Two jaws of a robot's pipe gripper slide up and down on a pair of these, one jaw above and one below a fixed frame. The frame grips the middle 48 mm in a 16 mm bore with an M6 set screw. Each jaw runs on a bronze bush, 40 mm long with a 16.05 mm bore. Measured from the middle, a jaw must be stopped when its bush's outer end is 152 mm away, and the bushes must go on from the ends. Closing on a pipe with 700 N at 132 mm from the screw, a jaw puts 46 N·m of bending on each of the pair, up to 55 mm beyond the frame. Dust is present. The yearly need is four.

Bronze bushes want a hard, smooth partner, so I take hardened and ground shafting and only cut it to length, chamfer it and groove it.

At 15.97 mm diameter its section modulus is 400 mm³, and 46 N·m gives 115 MPa. Over the 55 mm beyond the frame it bends by 0.004 rad, which moves a claw by about 0.5 mm at 132 mm. The rubber-faced grip of a pipe can bear that.

The stops must come off for the bushes to pass, so they are retaining clips in grooves of 12 mm diameter. The inner flank of each groove lies 7 mm from the end of a 318 mm rod: 159 − 7 = 152 mm from the middle. The grooves lie outside the bent length, so they do not weaken it.

The model, in CadQuery:

```python
"""Guide rod. It stands on z = 0 with its lower end; its middle lies at z = 159."""

import cadquery as cq

PIN_CLIP, GUIDE_CLIP = 7, 12  # DIN 6799, by their grooves
CLIPS = {PIN_CLIP: (14, 0.9), GUIDE_CLIP: (23, 1.3)}  # outside and thickness
CLIP_PLAY = 0.1
JAW_BLOCK = (124, 48, 60)
JAW_CAP = (64, 58, 6)
GUIDE_D = 16
GUIDE_L = 318
GUIDE_BUSH_L = 40
CARRIAGE, JAW_TRAVEL = (120, 48, 30), 82
JAW_OPEN = JAW_BLOCK[1] / 2 + JAW_CAP[2] + JAW_TRAVEL + CARRIAGE[2] / 2  # from the rod's middle to the middle of an open jaw's carriage, the block that holds its bushes


def clip_groove(groove, z):
    """The room for a clip, from z upward."""
    outside, thick = CLIPS[groove]
    return cq.Workplane("XY", origin=(0, 0, z)).circle(outside / 2).circle(groove / 2).extrude(thick + CLIP_PLAY)


BUSH_TOP = GUIDE_BUSH_L - CARRIAGE[2] / 2  # from a carriage's middle
GROOVE_Z, GROOVE_W = GUIDE_L / 2 - JAW_OPEN - BUSH_TOP, CLIPS[GUIDE_CLIP][1] + CLIP_PLAY  # a clip's inner face, from the rod's end

rod = cq.Workplane("XY").circle(GUIDE_D / 2 - 0.015).extrude(GUIDE_L).edges("%CIRCLE").chamfer(1)
for z in (GROOVE_Z - GROOVE_W, GUIDE_L - GROOVE_Z):
    rod = rod.cut(clip_groove(GUIDE_CLIP, z))

result = rod
```
